This is the front half of a mains control housing on a towel rail, 50,000 a year. Datum: the tube's axis, x from the housing's open end. The halves meet on the plane through the axis.

- Rear half: 36 mm across, 125 mm long. Its four 2.9 mm tapping screws, at x = 40 and 114, 10 mm either side, reach 9.8 mm past the seam.
- Tube: 24 mm plus paint, 1 mm wall, ending at x = 32, with a 6 mm hole facing you at x = 14. Housing twist is 2 Nm, shared with the rear half.
- Gasket: a 3 mm round ring on the tube at x = 4.65, and a strip 1 wide and 2 high in the rear half's groove, 1.6 wide and 2.3 deep, centred 1.85 mm inside the outline.
- Rocker switch at x = 91.5: cut-out 19.4 × 13, bezel 21 × 15, snaps into 1.25 to 2 mm. A soft cover's lip, 0.9 mm when squeezed, lies under the bezel.

Splashes, a warm tube, 8 N finger loads.

Mains parts inside call for a flame-retardant plastic, so the shell is injection moulded in PC-ABS V0. It parts at the seam, and every hole lies along the pull. Walls are 2.5 mm, thickened to 3.6 mm along the seam and at the far end.

The switch needs a flat seat on a round housing. I sink a panel to 13.5 mm from the axis and put a 29 × 23 mm frame round it, which guards the soft cover's edge. The panel is 1.8 mm thick but thinned to 1 mm at the switch's barbs. With the squeezed lip this makes 1.9 mm, inside the switch's range.

A tongue 1.3 mm wide and 0.8 mm high enters the groove and presses the strip from 2 to 1.5 mm, or 25%. Round the tube, a seat of 14.5 mm radius squeezes the ring by 19%.

A hollow 5.7 mm peg stands in the tube's hole. With its partner opposite it takes the twist: 2 Nm over 23 mm is 87 N each. Four pillars, tied to the wall by ribs, have 12.2 mm deep pilot holes for the screws.

The part in CadQuery (millimetres):

```python
"""Front shell."""

import cadquery as cq

DRAFT = 1
TUBE_D = 24
TUBE_WALL = 1
TUBE_R, BORE_R = TUBE_D / 2, TUBE_D / 2 - TUBE_WALL
MOUTH_X = 163
HOUSING_X, HOUSING_L, HOUSING_R = 131, 125, 18
SWITCH_X, FRAME, POCKET = 91.5, (29, 23), (26, 20)
WALL, RIM, RIB, RIB_X, COLLAR_R = 2.5, 3.6, 1.5, 28.5, TUBE_R + 0.2
RING_GROOVE = 4.3
RING_SEAT_R = 14.5
RING_X = WALL + RING_GROOVE / 2
SEAM_IN = 1.85
TONGUE = (1.3, 0.8)
PEG_X = 14
PEG_D = 5.7
PILLAR_XS = (40, 114)
PILLAR_Y = 10
PILLAR_D = 6.8
PILLARS = [(x, side * PILLAR_Y) for x in PILLAR_XS for side in (-1, 1)]
PILOT_D = 2.3
PILOT_L = 12.2
PANEL_Z, PANEL_T, LEDGE_T, BARB_ROOM = 13.5, 1.8, 1, (23, 8)  # the panel is thinned to a ledge at the switch's barbs
CUT_OUT = (19.4, 13)


def x_cylinder(radius, length, x=0):
    """A cylinder along the tube's axis, centred on x."""
    return (
        cq.Workplane("XY")
        .cylinder(length, radius)
        .rotate((0, 0, 0), (0, 1, 0), 90)
        .translate((x, 0, 0))
    )


def rounded(x, z, length, width, radius):
    """The outline of a rectangle with rounded corners, centred on (x, 0) at height z."""
    outline = cq.Sketch().rect(length, width).vertices().fillet(radius)
    return cq.Workplane("XY", origin=(x, 0, z)).placeSketch(outline)


def half_barrel(radius, x0, x1, half_width=2 * HOUSING_R):
    """Half a cylinder on the seam, with draft on its ends and on any flats at its sides."""
    middle = (x0 + x1) / 2
    return (
        cq.Workplane("XY", origin=(middle, 0, 0))
        .rect(x1 - x0, 2 * half_width)
        .extrude(radius + 1, taper=DRAFT)
        .intersect(x_cylinder(radius, x1 - x0 + 2, middle))
    )


def seam(width, height, start=RING_SEAT_R - 0.1):
    """The gasket's track: from its collar, round the far end, and back."""
    length, breadth = HOUSING_L - SEAM_IN - RING_X, 2 * (HOUSING_R - SEAM_IN)
    middle = RING_X + length / 2
    outer = rounded(middle, 0, length + width, breadth + width, 1.2 + width / 2).extrude(-height)
    inner = rounded(middle, 0, length - width, breadth - width, 1.2 - width / 2).extrude(-height)
    gap = cq.Workplane("XY").rect(4 * RING_X, 2 * start).extrude(-height)
    return outer.cut(inner).cut(gap)


def shell_blank(pillar_d, tie):
    """What both shells share: the wall, the collar's groove, two ribs round the tube, the peg and four screw pillars."""
    inner_r, flat = HOUSING_R - WALL, HOUSING_R - RIM
    peg_hole = (
        cq.Workplane("XY", origin=(PEG_X, 0, BORE_R))
        .circle(PEG_D / 2 - RIB)
        .extrude(inner_r - BORE_R, both=True)
    )
    ties = (
        cq.Workplane("XY")
        .pushPoints([(x, y * 1.4) for x, y in PILLARS])
        .rect(tie, PILLAR_Y * 0.8)
    )
    return (
        half_barrel(HOUSING_R, 0, HOUSING_L)
        .edges("not %LINE")
        .fillet(1)
        .cut(half_barrel(RING_SEAT_R, WALL, WALL + RING_GROOVE))
        .cut(half_barrel(inner_r, WALL + RING_GROOVE + RIB, RIB_X, flat))
        .cut(half_barrel(inner_r, RIB_X + RIB, HOUSING_L - RIM, flat))
        .cut(x_cylinder(COLLAR_R, 2 * (MOUTH_X - HOUSING_X)))
        .union(bosses([(PEG_X, 0)], PEG_D, BORE_R - 0.5))
        .cut(peg_hole)
        .union(bosses(PILLARS, pillar_d, 0))
        .union(to_wall(ties))
    )


def to_wall(outline):
    """Raises an outline inside a shell, with draft, until it ends in the wall."""
    return outline.extrude(HOUSING_R, taper=-DRAFT).intersect(
        half_barrel(HOUSING_R - WALL / 2, 0, HOUSING_L)
    )


def bosses(places, d, z):
    return to_wall(cq.Workplane("XY", origin=(0, 0, z)).pushPoints(places).circle(d / 2))


pad = to_wall(rounded(SWITCH_X, PANEL_Z - PANEL_T, *FRAME, 2))
frame = rounded(SWITCH_X, PANEL_Z, *FRAME, 2).extrude(HOUSING_R + 0.2 - PANEL_Z, taper=DRAFT)
pocket = rounded(SWITCH_X, PANEL_Z, *POCKET, 1).extrude(HOUSING_R, taper=-DRAFT)
cut_out = cq.Workplane("XY", origin=(SWITCH_X, 0, PANEL_Z)).box(*CUT_OUT, 3 * PANEL_T)
barb_room = rounded(SWITCH_X, PANEL_Z - LEDGE_T, *BARB_ROOM, 0.5).extrude(-PANEL_T)
pilot = cq.Solid.makeCone(PILOT_D / 2 + 0.05, PILOT_D / 2 - 0.05, PILOT_L)
pilots = cq.Workplane("XY").pushPoints(PILLARS).eachpoint(lambda loc: pilot.moved(loc))

result = (
    shell_blank(PILLAR_D, RIB)
    .union(pad)
    .union(frame)
    .cut(pocket)
    .cut(cut_out)
    .cut(barb_room)
    .cut(pilots)
    .union(seam(*TONGUE))
)
```
